One shaft carries both pulleys of a belt-driven axis. Measure along it from the middle of the main belt, positive toward the motor's belt.

- Main pulley: bore 16, from -15 to 15.
- Bearings: bore 15, from -27 to -18 and from 18 to 27.
- Loose rings, 3 long, fill 15 to 18 and 27 to 30.
- Large pulley: bore 14, from 30 to 60.
- Both pulleys have keyways for 5 × 5 × 20 keys.

The main belt pulls up to 1,200 N at 0, and the motor's belt 400 N at 51.5, at right angles to it. Peak torque is 7.6 N m, reversing every couple of seconds, so nothing may work loose. Speed is about 1,100 rpm. The bearings are sealed and the place is dry. We need 500 a year, and everything but the first bearing must go on from the positive end.

Reversing torque and assembly from one end lead to a stepped shaft with a single collar. The collar, 19.5 across, fills -18 to -15. The main pulley, rings, second bearing and large pulley stack against it, and an M5 thread in the shaft's end takes the screw that clamps them. Each step ends 0.5 mm short of its stack, so the screw squeezes the parts and not the shaft.

Diameters fall from 16 to 15 to 14 toward that end, so every part slides over the seats before its own. The bearing seats are 15.01 for a light press.

The main keyway is the hardest-worked section: 14.7 N m on a core of about 13 mm is 68 MPa, moderate for C45. The shaft is turned with grinding stock, the two keyways are milled 3 mm deep, and all seats are ground in one holding so that they run true together. That holding must be between centres, since a chuck would cover a seat. So the end at -27 has a 60° centre hole, 2 mm drill and 4.25 across, and the mouth of the M5 thread has a 60° countersink 7 across, which leaves 8.3 mm of thread for the screw. A dog would cover a seat too, so a face driver turns the shaft by the end at -27.

CAD program (build123d, mm):

```python
"""Drive shaft."""

from build123d import *

PX = (1, 0, 0)
PY = (0, 1, 0)
PZ = (0, 0, 1)
PITCH = {3: 0.5, 4: 0.7, 5: 0.8, 6: 1.0}
RUN_OUT = 2  # pitches of drilled hole under a thread
LEAD_IN = 0.5
KEY_W = 5
KEY_L = 20
KEY_SINK = 3
MAIN_FACE = 27
SIDE_FACE = 17
FLANGE_T = 1.5
SIDE_BELT_Y = -51.5
DRIVE_BEARING, BEARING_Y = (15, 32, 9), 18  # 6002-2RS
JOURNAL_D = DRIVE_BEARING[0] + 0.01  # k6
COLLAR_D, PULLEY_SEAT_D, END_SEAT_D, SPACER_L, SLIP = 19.5, 16, 14, 3, 0.02
BEARING_OUT = BEARING_Y + DRIVE_BEARING[2]
PULLEY_END = MAIN_FACE / 2 + FLANGE_T
LARGE_END = -SIDE_BELT_Y + SIDE_FACE / 2
CLAMP_GAP = 0.5  # each step ends short of its stack, so that the end screw clamps it
SHAFT_STEPS = [(JOURNAL_D, -BEARING_OUT, -BEARING_Y), (COLLAR_D, -BEARING_Y, -PULLEY_END), (PULLEY_SEAT_D - SLIP, -PULLEY_END, PULLEY_END - CLAMP_GAP),
               (JOURNAL_D, PULLEY_END - CLAMP_GAP, BEARING_OUT + SPACER_L - CLAMP_GAP), (END_SEAT_D - SLIP, BEARING_OUT + SPACER_L - CLAMP_GAP, LARGE_END - CLAMP_GAP)]
SHAFT_KEYS = [(0, PULLEY_SEAT_D), (45, END_SEAT_D)]  # place, seat
SHAFT_THREAD = 10
CENTRE_D, CENTRE_MOUTH, CENTRE_DEPTH = 2, 4.25, 4.5  # in the plain end, for grinding between centres
THREAD_MOUTH = 7  # countersink that serves as the other centre
CONE_60 = 3 ** 0.5 / 2  # depth of a 60 degree cone for each mm of its diameter


def facing(way, point=(0, 0, 0)):
    """A place whose z points that way."""
    return Plane(origin=point, x_dir=PY if way[0] else PX, z_dir=way).location


def on(way, points):
    return Locations(*[facing(way, p) for p in points])


def drill_depth(size, thread):
    return thread + RUN_OUT * PITCH[size]


def tapped_hole(size, thread):
    """A blind metric thread with the drilled hole under it."""
    down = (Align.CENTER, Align.CENTER, Align.MAX)
    Cylinder(size / 2, thread, align=down, mode=Mode.SUBTRACT)
    Cylinder((size - PITCH[size]) / 2, drill_depth(size, thread), align=down, mode=Mode.SUBTRACT)


def turned(outline):
    """The half section of a round piece, from (diameter, z) points."""
    with BuildSketch(Plane.XZ) as section:
        Polygon(*[(d / 2, z) for d, z in outline], align=None)
    return section.sketch


def shaft_outline():
    """Every step but the collar has a lead-in on the side that its part comes from."""
    points = []
    for d, start, end in SHAFT_STEPS:
        if d == COLLAR_D:
            points += [(d, start), (d, end)]
        elif end < 0:
            points += [(d - 2 * LEAD_IN, start), (d, start + LEAD_IN), (d, end)]
        else:
            points += [(d, start), (d, end - LEAD_IN)]
    return [*points, (d - 2 * LEAD_IN, end)]


with BuildPart() as shaft:
    start, end = SHAFT_STEPS[0][1], SHAFT_STEPS[-1][2]
    centre = [(0, start + CENTRE_DEPTH), (CENTRE_D, start + CENTRE_DEPTH), (CENTRE_D, start + (CENTRE_MOUTH - CENTRE_D) * CONE_60), (CENTRE_MOUTH, start)]
    thread_mouth = [(THREAD_MOUTH, end), (0, end - THREAD_MOUTH * CONE_60)]  # the cone's tip lies within the tapped hole
    revolve(turned([*centre, *shaft_outline(), *thread_mouth]), Axis.Z)
    for z, seat in SHAFT_KEYS:
        with BuildSketch(Plane.YZ.offset(seat / 2 - KEY_SINK)):
            with Locations((0, z)):
                SlotOverall(KEY_L, KEY_W, rotation=90)
        extrude(amount=KEY_W, mode=Mode.SUBTRACT)
    with on(PZ, [(0, 0, SHAFT_STEPS[-1][2])]):
        tapped_hole(5, SHAFT_THREAD)

result = shaft.part
```
